The fixed foot of a floor-mounted robot has to carry 49 kNm of tilt in an emergency stop. Heights count from its underside, radii from the upright axis. The turning part stands on a reducer that bolts down at 165 mm height (100 mm pilot, sixteen M16 on 284, an 8 mm pin at radius 102). Eight M24 floor bolts stand at radius 494, in pairs 17° apart at four corners, and a 16 mm locating pin may stand between any pair. Three cable loops, up to 45 mm thick, roll between radii 270 and 400 under a table at 325 mm, with a shelf for them at 255. A loose stop ring, 24 mm thick and 430 in bore, turns at 224.5 mm height and strikes two buffers with 110 kN, 291 mm out near the back. A connector box is screwed on 470 mm behind the axis (M8, 210 high × 230 wide, their middle at 175 mm height), and a sheet drum closes the sides. Air, liquid and the tool's cable enter through a small plate 27° round from the back (three 24 mm holes at 98 mm height, two M6). A gauge pin on the turning part finds its zero in a V notch 412 mm behind the axis, at 314 mm height. Two M6 screws in the channel take earth leads. Splash water must drain. Volume: 1,500 a year.

I make it one ductile-iron sand casting. Its pedestal, ring channel and skirt would otherwise be many welded rings.

The reducer stands on a central pedestal with 35 mm of iron under the screw heads. The tilt loads the worst M16 with 2 × 49 / (16 × 0.142) = 43 kN and the worst M24 with 2 × 49 / (8 × 0.494) = 25 kN. Between pedestal and skirt, the channel for the cable loops has a floor 22 mm thick. The tilt bends it to an estimated 175 MPa, still to be tested. The skirt is solid over the four pads.

A rib on that floor keeps two loops in their lanes, and eight holes drain it. The pedestal's rim is milled to 428 mm as the stop ring's seat. Two lugs beside the back carry the buffers and the shelf. A flat wall at the back takes the connector box round a 190 × 84 mm cable port.

CAD program (build123d, mm):

```python
"""Base."""

import math
from collections import namedtuple
from functools import cache
from build123d import *

PITCH = {3: 0.5, 4: 0.7, 5: 0.8, 6: 1, 8: 1.25, 10: 1.5, 12: 1.75, 16: 2, 20: 2.5, 24: 3}
CLEAR = {3: 3.4, 4: 4.5, 5: 5.5, 6: 6.6, 8: 9, 10: 11, 12: 13.5, 16: 17.5, 24: 26}
LEAD_IN = 1
STOCK = 4
DOWEL_D = 8


def on_x(x, y=0, z=0, way=1):
    return Plane((x, y, z), (0, 0, 1), (way, 0, 0))


def on_y(y, x=0, z=0, way=1):
    return Plane((x, y, z), (1, 0, 0), (0, way, 0))


def on_z(z, x=0, y=0, way=1):
    return Plane((x, y, z), (1, 0, 0), (0, 0, way))


def polar(radius, angle):
    return radius * math.cos(math.radians(angle)), radius * math.sin(math.radians(angle))


def radial(radius, angle, z=0):
    """A plane that looks away from the z axis, with its y along that axis."""
    return Plane((*polar(radius, angle), z), (*polar(1, angle + 90), 0), (*polar(1, angle), 0))


def ring(radius, count):
    """A bolt circle that straddles its plane's x axis."""
    return [polar(radius, (k + 0.5) * 360 / count) for k in range(count)]


def grid(a, b):
    return [(u, v) for u in (-a, a) for v in (-b, b)]


Holes = namedtuple("Holes", "kind face spots d depth seat pitch", defaults=(None, None))
CENTRE = [(0, 0)]
Reducer = namedtuple("Reducer", "flange_r flange_t body_r length spigot_r spigot ring_r ring_n ring_m carrier_r out_r out_n out_m pilot_r ratio")
R1 = Reducer(240, 75, 195, 160, 150, 10, 219, 20, 16, 172, 142, 16, 16, 50, 95)
FOOT_R, PAD_R, PAD_Z, ANCHOR_R, ANCHOR_HALF = 503, 538, 66, 494, 8.5
PAD_HALF, PAD_FILL = 16.5, [(426, 38), (440, 17), (494, 17), (492, 46), (449, 86), (426, 86)]  # the skirt is solid over each pad
CHANNEL_Z, CHANNEL_T, TABLE_Z = 25, 22, 325  # the channel's floor bends to 175 MPa under the 49 kN m of an emergency stop
BASE_SEAT_Z = TABLE_Z - R1.length
DRUM_LOW = (443, 118)
DRUM_HIGH = (421, 320)
DRUM_ARC = 160
BASE_SECTION = [(45, 128), (45, 169), (180, 169), (184, 160), (201, 160), (204, 243), (218, 243), (240, 150), (245, 52), (272, CHANNEL_Z), (400, CHANNEL_Z), (412, 42), (418, 150), (439.1, 150),
                (442.8, 116), (450, 114), (456, 92), (500, 48), (FOOT_R, 14), (490, 14), (487, 42), (447, 80), (436, 80), (432, 34), (411, CHANNEL_Z - CHANNEL_T), (262, CHANNEL_Z - CHANNEL_T), (225, 42), (220, 128)]
PORT_WALL_X, PORT_WALL_HALF, PORT_Z = -470, 148, 100  # the wall that carries the connector box
MEDIA_FOOT = radial(471, -153, 70)
MEDIA_LEAN = 2
MEDIA_SIZE = (114, 30, 4)
MEDIA_FACE = Plane(MEDIA_FOOT.location * Rot(-MEDIA_LEAN, 0, 0) * Pos(0, 28))
Conduit = namedtuple("Conduit", "bore outside height clamp", defaults=(34,))  # height: of its middle above a holder's foot; clamp: the holder's length
Loop = namedtuple("Loop", "side radius foot fold tube")  # foot, fold: the angles of its holder in the base, and of its U when the turning part stands at its zero
LOOPS = {"column loop": Loop(1, 292, 138, 32, Conduit(32, 43, 27, 24)), "arm loop": Loop(1, 342, 138, 32, Conduit(34, 45, 28, 24)), "tool loop": Loop(-1, 381, 125, 27, Conduit(20, 27, 19, 24))}
FENCE_R, FENCE_SECTION = 319, [(-9, -1), (-4, 4), (-3, 41), (-1.5, 43), (1.5, 43), (3, 41), (4, 26), (13, 9), (29, -1)]  # outward and height: the outer tube lies in a cove
FLOOR_FENCE = 100
SHELF_Z = 255
DRUM_SCREW_Z = 134
DRUM_SCREWS = (-70, -35, 0, 35, 70)
CORNERS = (45, 135, 225, 315)
TABLE_TOP = 343
BUFFER_R = 18
BUFFER_STUD = 8
TRAIL_SEAT_R = 214
TRAIL_R = 242
TRAIL_T = 24.2
TAB_R = 309
TRAIL_ROOM = 1.3
TRAIL_Z = TABLE_Z - R1.flange_t - TRAIL_T - TRAIL_ROOM
A1_LUG, A1_LUG_SPAN = 30.5, (66, 136)  # each lug lies beside a line so many degrees from the base's back, from and to
A1_LUG_SECTION = [(230, 100), (320, 201), (320, SHELF_Z), (273, SHELF_Z), (273, 217), (212, 217), (212, 150), (230, 150)]
GAUGE_REACH = 29
NOTCH = 2
A1_GAUGE_R, A1_MARK = 412, 16
A1_TRACK = Plane((-A1_GAUGE_R, 0, TABLE_TOP - GAUGE_REACH), (0, 1, 0), (0, 0, 1))


def earth_holes(face, spots):
    """Each in a spot face that is kept free of paint."""
    return Holes("tap", face, spots, 6, 12, (22, 2))


ANCHOR_HOLES = Holes("through", on_z(PAD_Z - 4), [polar(ANCHOR_R, c + s * ANCHOR_HALF) for c in CORNERS for s in (-1, 1)], CLEAR[24], PAD_Z, (50, 52))
BASE_LOCATING_HOLES = Holes("ream through", on_z(PAD_Z), [polar(ANCHOR_R, c) for c in CORNERS], 16, PAD_Z)
BASE_PIN_HOLES = Holes("through", on_z(56), [polar(472, a) for a in (0, 90)], 20, 44, (44, 66))
BASE_CARRIER_HOLES = Holes("through", on_z(130, way=-1), ring(R1.out_r, R1.out_n), CLEAR[16], 36, (28, 4))
BASE_DOWEL = Holes("ream", on_z(BASE_SEAT_Z), [(R1.out_r - 40, 0)], DOWEL_D, 11)
BASE_HOLDER_HOLES = Holes("tap through", on_z(CHANNEL_Z - CHANNEL_T, way=-1), [polar(loop.radius, -loop.side * loop.foot) for loop in LOOPS.values()], 12, CHANNEL_T + 1)
BASE_SHELF_HOLES = Holes("tap", on_z(SHELF_Z), [polar(297, s * a) for a in (126, 133) for s in (1, -1)], 6, 13)
BASE_DRAINS = Holes("through", on_z(CHANNEL_Z), ring(365, 8), CLEAR[6], CHANNEL_T + 1)
BOX_SCREW_HOLES = Holes("tap", on_x(PORT_WALL_X, 0, 175, -1), grid(105, 115), 8, 14)
BASE_MEDIA_HOLES = Holes("through", MEDIA_FACE, [(x, 0) for x in (28, 0, -28)], 24, 62)
MEDIA_SCREW_HOLES = Holes("tap", MEDIA_FACE, [(-49, 0), (49, 0)], 6, 13)
BASE_EARTH_HOLES = earth_holes(on_z(CHANNEL_Z - 1.5), [polar(382, a) for a in (120, 150)])
BASE_BUFFER_HOLES = [Holes("tap", Plane(Rot(0, 0, s * (180 - A1_LUG)) * on_y(-s * A1_LUG_SPAN[0], TAB_R - BUFFER_R, TRAIL_Z + TRAIL_T / 2, s).location), CENTRE, BUFFER_STUD, 10) for s in (1, -1)]


def outline(points, radius=0):
    """A closed outline whose corners are rounded by radius, or by as much as their sides allow; a point's third number is a radius of its own."""
    corners, radii = zip(*((Vector(x, y), own[0] if own else radius) for x, y, *own in points))
    if not radius:
        return Face(Wire.make_polygon(corners))
    arcs = []
    for before, corner, after, radius in zip(corners[-1:] + corners, corners, corners[1:] + corners[:1], radii):
        a, b = (before - corner).normalized(), (after - corner).normalized()
        half = math.radians(a.get_angle(b)) / 2
        leg = min(radius / math.tan(half) ** 0.5 if half < 1.3 else 6 * radius, 0.45 * (before - corner).length, 0.45 * (after - corner).length) * (corner.X != 0)
        arcs.append((corner + a * leg, corner + (a + b).normalized() * leg * (1 - math.sin(half)) / math.cos(half), corner + b * leg))
    edges = [Edge.make_three_point_arc(*arc) for arc in arcs if arc[0] != arc[2]]
    return Face(Wire(edges + [Edge.make_line(a[2], b[0]) for a, b in zip(arcs, arcs[1:] + arcs[:1])]))


def turned(section, plane=Plane.XY, mode=Mode.ADD, radius=0):
    """Revolves a section of (radius, height) points about the plane's normal."""
    revolve(Plane(plane.origin, plane.x_dir, -plane.y_dir) * outline(section, radius), Axis(plane.origin, plane.z_dir), mode=mode)


def rod(radius, start, end, plane=Plane.XY, mode=Mode.ADD):
    with Locations(plane.offset((start + end) / 2)):
        Cylinder(radius, abs(end - start), mode=mode)


def boss(radius, depth, plane, rise=0, draft=1 / 16):
    """A cast boss with draft and a rounded edge, from the plane down into the body."""
    turned([(0, rise), (radius, rise), (radius + depth * draft, -depth), (0, -depth)], plane, radius=2)


def prism(face, plane, start, end, mode=Mode.ADD):
    extrude(plane.offset(start) * face, end - start, dir=plane.z_dir, mode=mode)


def oblong(a, b, radius=0, at=(0, 0)):
    with BuildSketch() as sketch, Locations(at):
        RectangleRounded(a, b, radius) if radius else Rectangle(a, b)
    return sketch.face()


def bore(radius, depth, plane):
    """A machined seat with its lead-in."""
    turned([(0, STOCK), (radius + LEAD_IN, STOCK), (radius + LEAD_IN, 0), (radius, -LEAD_IN), (radius, -depth), (0, -depth)], plane, Mode.SUBTRACT)


def notch(track, length):
    """The V of a zero mark, along its plane's y."""
    prism(outline([(0, -NOTCH), (NOTCH + 1, 1), (-NOTCH - 1, 1)]), Plane(track.origin, track.x_dir, -track.y_dir), -length / 2, length / 2, Mode.SUBTRACT)


def sector(section, plane, *flanks):
    """The part of a turned ring that lies behind all its flanks."""
    with BuildPart() as lug:
        turned(section, plane, radius=4)
        for flank in flanks:
            split(bisect_by=flank, keep=Keep.BOTTOM)
    return lug.part


def fence(z, rise, start, stop):
    """A rib round the upright axis, which stands (1) or hangs (-1); its ends slope."""
    corners = [(FENCE_R + out, z + rise * height) for out, height in FENCE_SECTION]
    with BuildPart() as rib:
        revolve(Plane.XZ.rotated((0, 0, start)) * outline(corners), Axis.Z, stop - start)
        for angle, along in ((start, 1), (stop, -1)):
            slope = outline([(along * u, rise * v) for u, v in ((-1, -2), (25, 50), (-1, 50))])
            prism(slope, Plane((0, 0, z), polar(1, angle + 90), polar(1, angle)), FENCE_R - 40, FENCE_R + 40, Mode.SUBTRACT)
    return rib.part


def faced(radius, plane, height=STOCK + 1):
    rod(radius, 0, height, plane, Mode.SUBTRACT)


def pitch_of(holes):
    return holes.pitch or PITCH[holes.d]


def pilot_hole(holes):
    """Diameter and depth of the drill that goes before a tap or reamer."""
    if holes.kind == "tap":
        return round(holes.d - pitch_of(holes) + 0.001, 1), holes.depth + 2 * pitch_of(holes)
    return (holes.d - 0.15, holes.depth + 1) if holes.kind == "ream" else (holes.d, holes.depth)


def places(holes):
    return [holes.face.location * Pos(*spot) for spot in holes.spots]


def drilled(*sets):
    for holes in sets:
        r = holes.d / 2
        top = [(0, holes.seat[1]), (holes.seat[0] / 2, holes.seat[1]), (holes.seat[0] / 2, 0)] if holes.seat else [(0, 0)]
        end = [(r, -holes.depth), (0, -holes.depth)]
        if "through" not in holes.kind:
            d, depth = pilot_hole(holes)
            end = [*([(r, -holes.depth), (d / 2, -holes.depth), (d / 2, -depth)] if holes.kind == "tap" else [(r, -depth)]), (0, -depth - d / 2 * math.tan(math.radians(31 if holes.kind == "blind" else 20)))]
        cutter = Solid.revolve(Plane.XZ * outline([*top, (r, 0), *end]), 360, Axis.Z)
        with Locations(*places(holes)):
            add(cutter, mode=Mode.SUBTRACT)


def drum_face(angle, out=0):
    """The drum's inner face at a screw, or a face parallel to it."""
    lean = math.atan2(DRUM_LOW[0] - DRUM_HIGH[0], DRUM_HIGH[1] - DRUM_LOW[1])
    radius = DRUM_LOW[0] - (DRUM_SCREW_Z - DRUM_LOW[1]) * math.tan(lean)
    return Plane((*polar(radius, angle), DRUM_SCREW_Z), (*polar(1, angle + 90), 0), (*polar(math.cos(lean), angle), math.sin(lean))).offset(out)


DRUM_MIDDLES = (DRUM_ARC / 2 + 0.1, -DRUM_ARC / 2 - 0.1)
BASE_DRUM_HOLES = [Holes("tap", drum_face(middle + a), CENTRE, 6, 12) for middle in DRUM_MIDDLES for a in DRUM_SCREWS]


@cache
def base_casting():
    with BuildPart() as casting:
        turned(BASE_SECTION, radius=5)
        add(fence(CHANNEL_Z, 1, -FLOOR_FENCE, FLOOR_FENCE))
        for corner in CORNERS:
            plane = Plane.XY.rotated((0, 0, corner))
            loft([plane.offset(z) * oblong(106 - 2 * less, 260 - 6 * less, 46 - less, (PAD_R - 53, 0)) for z, less in ((-STOCK, 1), (16, 0), (PAD_Z - 6, 5), (PAD_Z, 8))], ruled=True)
            revolve(Plane.XZ.rotated((0, 0, corner - PAD_HALF)) * outline(PAD_FILL), Axis.Z, 2 * PAD_HALF)
        for x, y in BASE_PIN_HOLES.spots:
            boss(19, 46, on_z(14, x, y, -1))
        prism(outline([(PORT_WALL_X, -PORT_WALL_HALF), (-408, -PORT_WALL_HALF), (-440, -70), (-440, 70), (-408, PORT_WALL_HALF), (PORT_WALL_X, PORT_WALL_HALF)], 6), Plane.XY, 14, DRUM_HIGH[1])
        prism(oblong(400, 400), on_x(PORT_WALL_X, 0, 100, -1), 0, 60, Mode.SUBTRACT)
        prism(oblong(84, 190, 30), on_x(PORT_WALL_X, 0, PORT_Z), -1, 85, Mode.SUBTRACT)  # cable port
        for holes in BASE_BUFFER_HOLES:
            add(sector(A1_LUG_SECTION, Plane.XY, holes.face, -holes.face.offset(A1_LUG_SPAN[0] - A1_LUG_SPAN[1]), Plane.YZ))
        extrude(Plane(MEDIA_FOOT.origin, MEDIA_FOOT.z_dir, (0, 0, 1)) * oblong(32, MEDIA_SIZE[0] + 10, 4, (-16, 0)), 43.5, taper=MEDIA_LEAN)
        prism(oblong(30, 46, 6, (0, 13.5)), A1_TRACK, -14, -3)  # ledge and boss of the zero mark
        prism(oblong(A1_MARK, A1_MARK, 4), A1_TRACK, -3, 3)
    return casting.part


with BuildPart() as base:
    add(base_casting())
    faced(PAD_R + 50, on_z(0, way=-1))
    faced(190, on_z(BASE_SEAT_Z))
    bore(R1.pilot_r, 12, on_z(BASE_SEAT_Z))
    turned([(TRAIL_SEAT_R, 0), (TRAIL_R, 0), (TRAIL_R, TRAIL_T), (TRAIL_SEAT_R, TRAIL_T)], on_z(TRAIL_Z), Mode.SUBTRACT)
    faced(A1_MARK, A1_TRACK)
    notch(A1_TRACK, A1_MARK + 2)
    drilled(ANCHOR_HOLES, BASE_LOCATING_HOLES, BASE_PIN_HOLES, BASE_SHELF_HOLES, BASE_CARRIER_HOLES, BASE_DOWEL, BASE_HOLDER_HOLES, BASE_DRAINS, BOX_SCREW_HOLES, *BASE_DRUM_HOLES, *BASE_BUFFER_HOLES,
            BASE_MEDIA_HOLES, MEDIA_SCREW_HOLES, BASE_EARTH_HOLES)

result = base.part
```
